A robot track's carriage must work five inductive switches with 8 mm range. Their tops lie 99 below its underside. With the carriage at its first limit and measured along the track from its middle, they stand at -620, -165, 45, 3,755 and 4,420. The carriage works from 0 to 3,800, and its buffers are met at -200 and 4,000. The outer switches must trip about 10 beyond the limits, those at 45 and 3,755 at least 650 before them, and each must stay tripped until the buffers are shut. M6 threads in the underside stand at 498 and 588 each way from the middle; the switches lie 40 to 65 to one side of that line. Grease pipes cross within 470 of the middle, up to 40 below the carriage. Sixty are needed a year.

One target can serve all five switches if it is long enough. Tripping 9.5 beyond the limits asks for 620 - 9.5 = 610.5 each way, so the cam is 1,221 long. It then covers the slow-down switches 655 before the limits and never lets go of them.

It is folded from 3 mm S235, since inductive switches have their full range on steel. A top flange is screwed to the carriage, a web drops 95, and a foot reaches over the switches with 4 mm of gap, half their range. Between two hangers, 135 long, the flange and web are cut away over 951 mm and 70 deep, so the grease pipes pass freely. A rib, 25 high with the foot, stays there; without it the 3 mm foot would sag and eat up the gap. With it the sag is about 0.1 mm. The cam is powder coated.

The part in OpenSCAD (millimetres):

```openscad
/*
Switch cam. Keeps each switch covered from where it trips until the buffers are shut. The grease lines pass between its two hangers.
The carriage's underside is z = 0 and its middle y = 0; x runs from the middle of the web toward the switches, with the screws at -22.
*/

$fn = 96;
eps = 0.01;

BEAM_Z = 750;
BEAM_H = 250;
BEAM_TOP = BEAM_Z + BEAM_H;
PAD_T = 20;
RAIL_Z = BEAM_TOP + PAD_T;
BLOCK_H = 60;
CAR_Y = 1100;
BLOCK_STEP = 6;
CAR_Z = RAIL_Z + BLOCK_H - BLOCK_STEP;
CAM_Y = [557, 1643];
CAM_HANGER = 135;
CAM_T = 3;
CAM_Z = 979;
CAM_SCREWS = 90;
CAM_SCREW_X = -22;
// the cam's foot and a low rib run on from one hanger to the other
CAM_L = CAM_Y[1] - CAM_Y[0] + CAM_HANGER;
CAM_RIB = 25;
CAM_R = 10;
CAM_GAP = CAM_L - 2 * CAM_HANGER;
CAM_TOP_REACH = 38;
CAM_FOOT_REACH = 39;
CLEAR_6 = 6.6;
EDGE_BREAK = 0.3;  // brushed onto the cut edges of what is too long to tumble
SIDES = [-1, 1];

BEND = 1.5 * CAM_T;  // radius to the middle of the sheet
WEB_TOP = -CAM_T / 2 - BEND;
WEB_LOW = CAM_Z - CAR_Z + CAM_T / 2 + BEND;


// Section across a sheet of length l, with its cut edges broken.
module wall(l) {
    hull() {
        square([CAM_T - 2 * EDGE_BREAK, l], center = true);
        square([CAM_T, l - 2 * EDGE_BREAK], center = true);
    }
}

// A bend from the end of the web and the flange that follows it toward -x.
module flange(l, reach) {
    translate([-BEND, 0, 0])
        rotate([90, 0, 0])
            rotate_extrude(angle = 90)
                translate([BEND, 0])
                    wall(l);
    hull()
        for (b = [0, EDGE_BREAK])
            translate([-reach + b, -l / 2 + b, BEND - CAM_T / 2 + EDGE_BREAK - b])
                cube([reach - BEND - b, l - 2 * b, CAM_T - 2 * EDGE_BREAK + 2 * b]);
}

// A rounded window along x, from radius r1 at its start to r2 at its end.
module window(h, r1, r2) {
    hull()
        for (i = SIDES, j = SIDES)
            translate([0, i * (CAM_GAP / 2 - CAM_R), j * (CAR_Z - CAM_Z - CAM_RIB - CAM_R)])
                rotate([0, 90, 0])
                    cylinder(h = h, r1 = r1, r2 = r2);
}

module web() {
    difference() {
        translate([0, 0, WEB_LOW])
            linear_extrude(WEB_TOP - WEB_LOW)
                wall(CAM_L);
        translate([-CAM_T, 0, 0])
            window(2 * CAM_T, CAM_R, CAM_R);
        // broken edges of the window
        for (m = [0, 1])
            mirror([m, 0, 0])
                translate([CAM_T / 2 - EDGE_BREAK, 0, 0])
                    window(EDGE_BREAK + eps, CAM_R, CAM_R + EDGE_BREAK + eps);
    }
}

module cam() {
    difference() {
        union() {
            web();
            for (y = CAM_Y)
                translate([0, y - CAR_Y, WEB_TOP])
                    flange(CAM_HANGER, CAM_TOP_REACH);
            translate([0, 0, WEB_LOW])
                rotate([0, 180, 0])
                    flange(CAM_L, CAM_FOOT_REACH);
        }
        for (y = CAM_Y, s = SIDES)
            translate([CAM_SCREW_X, y - CAR_Y + s * CAM_SCREWS / 2, -CAM_T - eps])
                cylinder(h = CAM_T + 2 * eps, d = CLEAR_6);
    }
}

cam();
```
